- Carries one side, front or rear, of a 70 kg reactor on a cabinet floor. Both sides use the same piece.
- Datum: the floor, and the reactor's middle plane.
- Reactor side: three frame plates with their outer faces 40.5 mm from the middle plane. Their bolts are 40 mm above the floor, at the centre and 120 mm to each side, in insulating tubes of 12.5 mm diameter.
- Floor side: two M8 threaded holes, 63 mm from the middle plane and 136 mm to each side of the centre. Allow for 3 mm of error in depth and 1 mm sideways.
- Live copper passes 68 mm above the floor, from 55 mm out. Keep 5.5 mm clear of it.
- Stay within 90 mm of the middle plane.
- Load: 400 N of weight.
- 1,200 a year.

An angle with its upright leg against the plates takes the weight straight down to the floor, so 3 mm sheet is ample for 400 N. S235 is laser cut, bent once on the brake, deburred and zinc coated.

The angle is 300 mm long, which leaves 14 mm beyond each floor screw's centre. The upright is 61 mm high, with three 13 mm holes for the tubes and 14.5 mm of metal above them. Its top edge stays at least 13 mm from the copper.

The flange reaches 38 mm out, to 78.5 mm from the middle plane. Its 11 x 18 mm slots run front to back and give an M8 screw 5 mm of play each way in depth and 1.5 mm sideways. They start 7.5 mm beyond the bend, so bending doesn't pull them out of shape. The inside radius is 3 mm, one thickness.

The part in CadQuery (millimetres):

```python
"""Foot."""

import cadquery as cq

LIMB = 60  # width of a limb and height of a yoke
PITCH = 120
CORE_LIFT = 10  # air under the lower yoke
WIDTH = 2 * PITCH + LIMB
PHASES = (-PITCH, 0, PITCH)
LOW_Z = CORE_LIFT + LIMB / 2  # height of the bolts above the floor
BOLT_HOLE = 13  # takes the insulating tube
FOOT_T = 3
FOOT_H = 61
FOOT_W = 38
FOOT_BEND = 3
FOOT_CORNER = 3
SLOT_W, SLOT_L = 11, 18  # fixing slots for M8 screws
SLOT_X = 136
SLOT_OUT = 22.5  # from the foot's back


def angle(length, height, flange, thickness, bend):
    """Bent sheet with its back on y = 0 and its flange toward -y."""
    outer = bend + thickness
    return (
        cq.Workplane("YZ")
        .moveTo(0, height)
        .lineTo(-thickness, height)
        .lineTo(-thickness, outer)
        .tangentArcPoint((-bend, -bend))
        .lineTo(-flange, thickness)
        .lineTo(-flange, 0)
        .lineTo(-outer, 0)
        .tangentArcPoint((outer, outer))
        .close()
        .extrude(length / 2, both=True)
    )


foot = angle(WIDTH, FOOT_H, FOOT_W, FOOT_T, FOOT_BEND)
foot = foot.edges("|Z and <Y").fillet(FOOT_CORNER)

slots = (
    cq.Workplane("XY")
    .pushPoints([(-SLOT_X, -SLOT_OUT), (SLOT_X, -SLOT_OUT)])
    .slot2D(SLOT_L, SLOT_W, 90)
    .extrude(FOOT_T)
)
bolt_holes = (
    cq.Workplane("XZ")
    .pushPoints([(x, LOW_Z) for x in PHASES])
    .circle(BOLT_HOLE / 2)
    .extrude(FOOT_T)
)

result = foot.cut(slots).cut(bolt_holes)
```
